We're closing a left thigh cuff round the back and inner side of the leg; this is its inner shell. A frame-side shell ends at 72°, and a back plate joins the two.

Angles start at the outward direction and grow toward the rear and on round the leg; heights start at the cuff's lower edge. The back plate's inner face is a cone of radius 77 at height 0 and 90 at height 160. The plate itself covers only heights 30 to 130, and reaches round to 120°. Its M3 screws for this shell are at 80°, heights 40 and 120, with their heads inside. Two strap tabs, 25 mm wide, are centred at heights 12.5 and 147.5. They start at 110° and hold their rings at 156°, and each has an M3 screw at 131°. The inner front of the thigh, as far as the frame-side shell's other edge at 260°, stays open for the straps, which pull with about 30 N each.

The other thigh swings close by, so keep the outside smooth. Two pieces a year, worn indoors over clothing.

Strap pull of 30 N is small, so comfort and the neighbours decide the shape. The shell follows the back plate's cone with a 4 mm PLA wall, from just past the seam to 165°. That carries the rings at 156° on solid wall and leaves the inner front open. Its full 160 mm of height supports both tabs.

I print it upright on the wider rim, so the layers run round the leg and the wall bends along them.

From 110° on, each tab lies on an upright land, so the tape sits flat. The land stands 1.5 mm proud of the cone at the tape's upper edge, 2.5 mm at its middle and 3.5 mm at its lower edge. At the tab's screw the land makes the wall 6.5 mm thick. A blind hole 5 mm deep takes a threaded insert there and leaves 1.5 mm toward the thigh. The back plate's screws are countersunk from inside, so nothing presses on the leg.

The other thigh needs a smooth outside. Cut square, the upper land would end below in a step of 3.5 mm, so it slopes from height 135 down to the cone at 131, which clears the back plate by 1 mm. Left sharp, the outer rims and the free edge at 165° could catch, so they're broken by 0.6 mm, and the free edge by 1.2 mm toward the leg. The lands run out to that edge at 45° and keep their full height to 162°, past the rings at 156°.

CAD program (CadQuery, mm):

```python
"""Left thigh wing."""

import math
import cadquery as cq

LEFT, RIGHT = 1, -1
EDGE = 0.6
CLEAR = {2.5: 2.9, 3: 3.4, 4: 4.5, 5: 5.5}
SUNK_HEAD = {3: 6.72, 4: 8.96, 5: 11.2}  # ISO 10642
INSERT = {3: (4, 4), 4: (5, 6)}  # heat-set: hole, length
WALL = 4
THIGH_CONE = (77, 90, 160)  # outside radius below and above, height
THIGH_SEAM = 72
THIGH_MEDIAL = 165
SEAM_GAP = 0.2
WING_MIDDLE = (THIGH_SEAM + THIGH_MEDIAL) / 2
BACK_ROWS = (40, 120)
BACK_PITCH = 16
BACK_COLUMNS = 6
CALF_CONE = (58, 62, 95)
BACK_ANGLES = [THIGH_SEAM + BACK_PITCH * (k - (BACK_COLUMNS - 1) / 2) for k in range(BACK_COLUMNS)]
BACK_BOLTED = BACK_ANGLES[BACK_COLUMNS // 2 - 1:BACK_COLUMNS // 2 + 1]
TAPE_W = 25
LANDS = {THIGH_CONE: (TAPE_W, 1.5), CALF_CONE: (15, 0)}  # the straps' seats: width, and how far they stand proud at the strap's upper edge
LAND_SLOPE = 5  # height of the slope under the upper land, whose last millimetre is sunk in the wall
THIGH_STRAP = {"cone": THIGH_CONE, "start": -65, "ring": 156, "tab": 110, "back": 70, "fixed hooks": 85, "thread": 3, "screws": [-92], "tab screw": 131}
ANCHOR_DEPTH = INSERT[3][1] + 1


def sunk_hole(d, depth):
    hole, head = CLEAR[d] / 2, SUNK_HEAD[d] / 2
    return (
        cq.Workplane("XZ")
        .polyline([(0, -depth), (hole, -depth), (hole, hole - head), (head, 0), (head, depth), (0, depth)])
        .close()
        .revolve(360, (0, 0), (0, 1))
    )


def cone_radius(cone, z):
    below, above, height = cone
    return below + (above - below) * z / height


def on_cone(cone, angle, z, out=0):
    """A place on a cuff's outside, or that far out from it, looking outward."""
    below, above, height = cone
    return (
        cq.Location((0, 0, 0), (0, 0, 1), angle)
        * cq.Location((cone_radius(cone, z), 0, z), (0, 1, 0), 90 + math.degrees(math.atan2(above - below, height)))
        * cq.Location((0, 0, out))
    )


def panel(cone, start, end, heights=None, out=0, thick=WALL):
    """A wall between two angles, whose outside lies that far out from the cuff's."""
    low, high = heights or (0, cone[2])
    slant = math.hypot(cone[1] - cone[0], cone[2]) / cone[2]
    points = [(cone_radius(cone, z) + slant * (out - inward), z) for z, inward in ((low, thick), (low, 0), (high, 0), (high, thick))]
    section = cq.Sketch().polygon(points + points[:1]).vertices().chamfer(EDGE)
    return (
        cq.Workplane("XZ")
        .placeSketch(section)
        .revolve(end - start, (0, 0), (0, 1))
        .rotate((0, 0, 0), (0, 0, 1), start)
    )


def strap_level(cone, row):
    """The middle of the upper (0) or lower (1) strap."""
    return (cone[2] - TAPE_W / 2, TAPE_W / 2)[row]


def strap_seat(cone, row):
    return cone_radius(cone, strap_level(cone, row) + TAPE_W / 2) + LANDS[cone][1]


def strap_bolt(cone, angle, row, out=0):
    """A place on the line of a strap's screw, that far out from the strap's seat."""
    return (
        cq.Location((0, 0, 0), (0, 0, 1), angle)
        * cq.Location((strap_seat(cone, row) + out, 0, strap_level(cone, row)), (0, 1, 0), 90)
    )


def strap_lands(cone, start, end):
    """Upright seats under both straps."""
    width, proud = LANDS[cone]
    upper, lower = strap_seat(cone, 0), strap_seat(cone, 1)
    foot, top = cone[2] - width - LAND_SLOPE, cone[2]
    lower_top = width + 2 * proud
    # The outer rims are chamfered
    return (
        cq.Workplane("XZ")
        .polyline([
            (cone_radius(cone, foot) - 1, foot),
            (upper, foot + LAND_SLOPE),
            (upper, top - EDGE),
            (upper - EDGE, top),
            (cone_radius(cone, top) - 1, top),
        ])
        .close()
        .polyline([
            (cone_radius(cone, 0) - 1, 0),
            (lower - EDGE, 0),
            (lower, EDGE),
            (lower, lower_top - (2 + proud)),
            (cone_radius(cone, lower_top) - 1, lower_top),
        ])
        .close()
        .revolve(end - start, (0, 0), (0, 1))
        .rotate((0, 0, 0), (0, 0, 1), start)
    )


def inside(cone, angles, rows, thick=WALL):
    """Places for screws whose heads lie flush in a cuff's inside."""
    return [on_cone(cone, angle, z, -thick) * cq.Location((0, 0, 0), (1, 0, 0), 180) for angle in angles for z in rows]


side = LEFT

wing = panel(THIGH_CONE, THIGH_SEAM + SEAM_GAP, THIGH_MEDIAL).union(
    strap_lands(THIGH_CONE, THIGH_STRAP["tab"], THIGH_MEDIAL)
)

# Flat cuts at 45 degrees break the free edge, outside and toward the leg; the outer one also runs the lands out
for turn, depth in ((45, EDGE), (135, WALL - 2 * EDGE)):
    low, high = [((cone_radius(THIGH_CONE, z) - depth) * math.cos(math.radians(turn)), z) for z in (-1, THIGH_CONE[2] + 1)]
    wing = wing.cut(
        cq.Workplane("XZ")
        .polyline([low, (THIGH_CONE[1], low[1]), (THIGH_CONE[1], high[1]), high])
        .close()
        .extrude(THIGH_CONE[1])
        .rotate((0, 0, 0), (0, 0, 1), THIGH_MEDIAL + turn)
    )

screw = sunk_hole(3, 2 * WALL).val()
for place in inside(THIGH_CONE, BACK_BOLTED[1:], BACK_ROWS):
    wing = wing.cut(cq.Workplane(obj=screw.moved(place)))

anchor = cq.Workplane("XY").circle(INSERT[3][0] / 2).extrude(ANCHOR_DEPTH, both=True).val()
for row in (0, 1):
    wing = wing.cut(cq.Workplane(obj=anchor.moved(strap_bolt(THIGH_CONE, THIGH_STRAP["tab screw"], row))))

wing = wing.rotate((0, 0, 0), (0, 0, 1), -WING_MIDDLE)  # its middle lies on x
if side == RIGHT:
    wing = wing.mirror("XZ")

result = wing
```
